The pressure plate of a steriliser's door sits on an M20 × 1.5 stud, and this part must pass the stud's 12.5 kN thrust on to two steel bars, 25 mm apart and 36 mm deep, that run from hinge pin to latch shaft. The stud stands square to the bars, 150 mm from the hinge and 169 mm from the latch, and reaches 28 mm forward from their rear faces, where the door's cover leaves 37 mm of depth. A fitter turns the stud to set the gasket, up to one turn further in, and must then lock it with a tool that comes along the gap between the bars; the bars should bend as little as possible, and 1,500 are needed a year.

The part is a nut that also spreads the load. It is a 60 × 30 × 25 mm block sawn from S355 bar, the height being the gap between the bars. S355 welds well to them, and the threads are cut after welding, so heat cannot distort them.

A point load would bend the bars with 12.5 kN × 150 × 169/319 = 0.99 kN·m. Spread over 60 mm, it is 12.5 kN × 60/8 less: 0.90 kN·m.

The M20 × 1.5 thread runs through the 30 mm depth. The stud fills 28 mm of it, and the other 2 mm allows one more turn of 1.5 mm. Without the stud's chamfer 26.5 mm carry: 12,500 / (0.5 × π × 19 × 26.5) = 16 MPa in shear. Only 2.5 mm of block remains above and below the thread, but the bars back it there.

An M6 hole runs in from one end, along the gap, for a set screw that locks the stud.

The part in OpenSCAD (millimetres):

```openscad
// Beam block.

$fn = 96;

BAR_GAP = 25;
BLOCK = [60, 30, BAR_GAP];
STUD_D = 20;
eps = 0.01;

difference() {
    cube(BLOCK, center = true);

    rotate([90, 0, 0])
        cylinder(d = STUD_D, h = BLOCK[1] + 2 * eps, center = true);

    rotate([0, 90, 0])
        cylinder(d = 6, h = BLOCK[0] / 2 + eps);
}
```
